- A compound gear that takes a small motor's speed down and passes it on; one design serves the wheel, side brush and roller drives of a cleaning robot.
- Runs free on a fixed 2 mm steel pin, between two bosses whose faces lie at z = 0.8 and 10.7 from the gear case's floor.
- Driven by an acetal pinion: module 0.5, 12 teeth, shift +0.3, z = 0.4 to 5, 15 mm away.
- Drives an acetal wheel of module 0.6, shift −0.3, z = 6.9 to 10.2: either 50 teeth at 19.2 mm or 38 teeth at 15.6 mm.
- The 50-tooth wheel's shaft also carries a pinion of radius 5.8 below z = 6.9.
- Worst torque 0.11 N m for moments, 0.04 N m running, at up to 2,000 rpm.
- Greased, closed case. 500,000 a year.

The centre distances settle the teeth: 2 × 15 / 0.5 − 12 = 48 on the wheel, and 14 of module 0.6 on the pinion. Both mates are acetal, so I mould this gear in PA6; the unlike pair wears less.

The wheel is 3 mm wide and lies low, from z = 1 to 4, inside the motor pinion's length. Its tip radius of 12.35 passes the neighbouring pinion with 1 mm to spare. The small teeth fill the rest, up to z = 10.5, which leaves 0.2 mm of float at each end.

At 0.11 N m the 4.2 mm pitch radius carries 26 N on 3.3 mm of shared face. That is 26 / (3.3 × 0.6 × 0.35) = 38 MPa at the root, bearable for moments; running load gives a third of it. A shift of +0.3 thickens the 14 teeth at the root. The bore is 2.15, which leaves room for grease on the pin.

The model, in CadQuery:

```python
"""First gear."""

import math
import cadquery as cq


def polar(radius, angle):
    return radius * math.cos(math.radians(angle)), radius * math.sin(math.radians(angle))


FIRST_WHEEL = (0.5, 48, -0.3)
FIRST_PINION = (0.6, 14, 0.3)
TOOTH_PLAY = 0.06
GEAR_LOW = 1
GEAR_HIGH = 10.5
GEAR_BORE = 2.15


def teeth(gear, z0):
    """Involute spur teeth of 20 degrees, the first one on +x; each flank is one arc."""
    module, count, shift = gear
    pitch, pressure = module * count / 2, math.radians(20)
    base, tip, root = pitch * math.cos(pressure), pitch + module * (1 + shift), pitch - module * (1.25 - shift)
    thick = module * (math.pi / 2 + 2 * shift * math.tan(pressure)) - TOOTH_PLAY

    def half(radius):
        angle = math.acos(min(base / radius, 1))
        return math.degrees(thick / 2 / pitch + math.tan(pressure) - pressure - math.tan(angle) + angle)

    middle = (max(base, root) + tip) / 2
    outline = cq.Workplane("XY", origin=(0, 0, z0)).moveTo(*polar(root, -half(root)))
    for k in range(count):
        turn = 360 * k / count
        if k:
            outline = outline.lineTo(*polar(root, turn - half(root)))
        outline = (
            outline
            .threePointArc(polar(middle, turn - half(middle)), polar(tip, turn - half(tip)))
            .lineTo(*polar(tip, turn + half(tip)))
            .threePointArc(polar(middle, turn + half(middle)), polar(root, turn + half(root)))
        )
    return outline.close()


wheel = teeth(FIRST_WHEEL, GEAR_LOW).extrude(3)
pinion = teeth(FIRST_PINION, GEAR_LOW + 3).extrude(GEAR_HIGH - GEAR_LOW - 3)

result = wheel.union(pinion).faces(">Z").workplane(origin=(0, 0, GEAR_HIGH)).hole(GEAR_BORE)
```
